Design the side member of a small toy tracked chassis. One part must serve left and right, 40,000 a year.

Datum: the drive shaft's centre, x along the member, z up, y from the vehicle's mid-plane.

- 2 mm shafts turn at x = 0 and 170, z = 0.
- Two cross rods, 58 mm long and 2.05 mm over their knurled ends, fix the members at x = 62.5 and 137.5, z = 0. Inner faces stand at y = 24.
- Steel plates lie against it at y = 26, held by 2 mm screws from outside: at x = 35 and 40, z = -5, and at x = 45 and 50, z = 5.
- A battery holder's M2 screws pass at x = 80 and 110, z = 0.
- Shaft collars start at y = 30.4.

Owners add hobby parts with 2 mm screws at a 5 mm pitch, and gear motors with 5.4 mm stubs. A hand presses down with 25 N anywhere between floor supports at x = 37.5 and 170. Indoor use.

The two sides differ only by mirroring, so I make the section symmetrical about its centre line and one ABS moulding fits both. Every hole lies along the mould's pull, which avoids slides.

A web 15 mm high and 2 mm thick carries the bending and gives the plates a flat seat. A rib 6 mm deep along the middle gives the shafts long bearings of 2.2 mm. Above and below it run rows of 2.1 mm holes at 5 mm. Two holes of 5.6 mm take motor stubs.

At midspan 25 N gives 25 × 132.5 / 4 = 828 N mm. Through a column of holes the modulus is about 47 mm³, so the stress is 18 MPa, under half of ABS's yield.

The rods press into blind 1.98 mm sockets, 5 mm deep, with a small lead-in. Full holes 2.5 mm to either side would leave only 0.4 mm of wall, so those are just 0.6 mm deep.

The part in build123d (millimetres):

```python
"""Rail. Lies along x, its height along y; +z is the inner face.

The origin is the rail's middle, at x = 80 from the drive shaft and 27 from the vehicle's mid-plane.
"""

from build123d import *

DRAFT = 1  # degree; the rib's sides lean by twice that
SEAT = (Align.CENTER, Align.CENTER, Align.MIN)
WHEELBASE = 170
ROAD_X, ROAD_DROP = 37.5, 13
RUN_D, LEAD_IN = 2.2, 0.2  # a running fit, and the chamfer of a hole that a rod enters
TIE_X = (62.5, 137.5)  # the rods set the rails apart; the axles' collars keep the rails on them
PITCH = 5
RAIL_L, RAIL_H, RAIL_WEB = 185, 15, 2
RIB_W, RIB_H = 6, 4.4
RAIL_X = WHEELBASE + PITCH / 2 - RAIL_L / 2  # the idlers run in the last hole
PASS_D = 2.1
BIG_HOLE_D, BIG_HOLE_X = 5.6, 70  # takes a TT motor's stub
SOCKET_D, SOCKET_DEPTH = 1.98, 3  # blind holes of the inner face
TIE_DEPTH, DUMMY_DEPTH = 5, 0.6  # a tie rod's socket, and the holes beside it, which are blind to leave it a wall
SCORES, SCORE_PITCH, SCORE_DEPTH = 4, 35, 0.2  # cutting marks round the web
HOLDER_X = 95
HOLDER_SCREW_X = 15
HOLDER_SCREWS = (HOLDER_X - HOLDER_SCREW_X, HOLDER_X + HOLDER_SCREW_X)
AXLES = {"drive": (0, 0), "road": (ROAD_X, -ROAD_DROP), "idler": (WHEELBASE, 0)}


def rail_holes(first):
    """Places along the rail at the pitch, counted from its end."""
    count = round((RAIL_L - 2 * first) / PITCH) + 1
    return [first - RAIL_L / 2 + k * PITCH for k in range(count)]


BEARINGS, SOCKETS = ([x for x in rail_holes(first) if abs(abs(x) - BIG_HOLE_X) >= PITCH] for first in (PITCH / 2, PITCH))
SOCKETS = [x for x in SOCKETS if all(abs(RAIL_X + x - screw) > PITCH for screw in HOLDER_SCREWS)]  # the rib is solid round the holder's screws
TIE_SOCKETS = [x - RAIL_X for x in TIE_X]
DUMMIES = [x + side * PITCH / 2 for x in TIE_SOCKETS for side in (-1, 1)]


def lead_in(diameter, depth=LEAD_IN):
    """The chamfer of a hole that runs from z = 0 along +z."""
    with BuildPart() as mouth:
        Cone(diameter / 2 + depth, diameter / 2, depth, align=SEAT)
    return mouth.part


def rail_score():
    """A V groove round the web, above and below the rib."""
    half, face = RAIL_H / 2, RAIL_WEB / 2
    with BuildPart() as score:
        with BuildSketch(Plane.XZ.offset(-half)):
            with Locations((0, -face), (0, face)):
                RegularPolygon(SCORE_DEPTH, 4)
        extrude(amount=half - RIB_H / 2 - SCORE_DEPTH)
        with BuildSketch():
            with Locations((0, half)):
                RegularPolygon(SCORE_DEPTH, 4)
        extrude(amount=face, both=True)
        mirror(about=Plane.XZ)
    return score.part


inner, outer = Plane.XY.offset(RIB_W / 2) * Rot(180, 0, 0), Plane.XY.offset(-RIB_W / 2)  # both look into the rib
with BuildPart() as rail:
    Box(RAIL_L, RAIL_H, RAIL_WEB)
    chamfer(rail.edges().filter_by(Axis.X), 0.4)
    with BuildSketch(Plane.YZ):
        Trapezoid(RIB_H + 0.2, RIB_W / 2, 90 - 2 * DRAFT, align=(Align.CENTER, Align.MIN))
        mirror(about=Plane.XZ)
    extrude(amount=RAIL_L / 2, both=True)
    with BuildSketch():
        with Locations([(x, y) for x in rail_holes(PITCH / 2) for y in (-PITCH, PITCH)]):
            Circle(PASS_D / 2)
        with Locations([(x, 0) for x in BEARINGS if x not in DUMMIES]):
            Circle(RUN_D / 2)
        with Locations((-BIG_HOLE_X, 0), (BIG_HOLE_X, 0)):
            Circle(BIG_HOLE_D / 2)
    extrude(amount=RIB_W, both=True, mode=Mode.SUBTRACT)
    with Locations(inner):
        with Locations([(x, 0) for x in SOCKETS]):
            Cylinder(SOCKET_D / 2, SOCKET_DEPTH, align=SEAT, mode=Mode.SUBTRACT)
        with Locations([(x, 0) for x in TIE_SOCKETS]):
            Cylinder(SOCKET_D / 2, TIE_DEPTH, align=SEAT, mode=Mode.SUBTRACT)
            add(lead_in(SOCKET_D), mode=Mode.SUBTRACT)
    with Locations(inner, outer):
        with Locations([(x, 0) for x in DUMMIES]):
            Cylinder(SOCKET_D / 2, DUMMY_DEPTH, align=SEAT, mode=Mode.SUBTRACT)
        with Locations([(AXLES[name][0] - RAIL_X, 0) for name in ("drive", "idler")]):
            add(lead_in(RUN_D), mode=Mode.SUBTRACT)
    with GridLocations(SCORE_PITCH, 0, SCORES, 1):
        add(rail_score(), mode=Mode.SUBTRACT)

result = rail.part
```
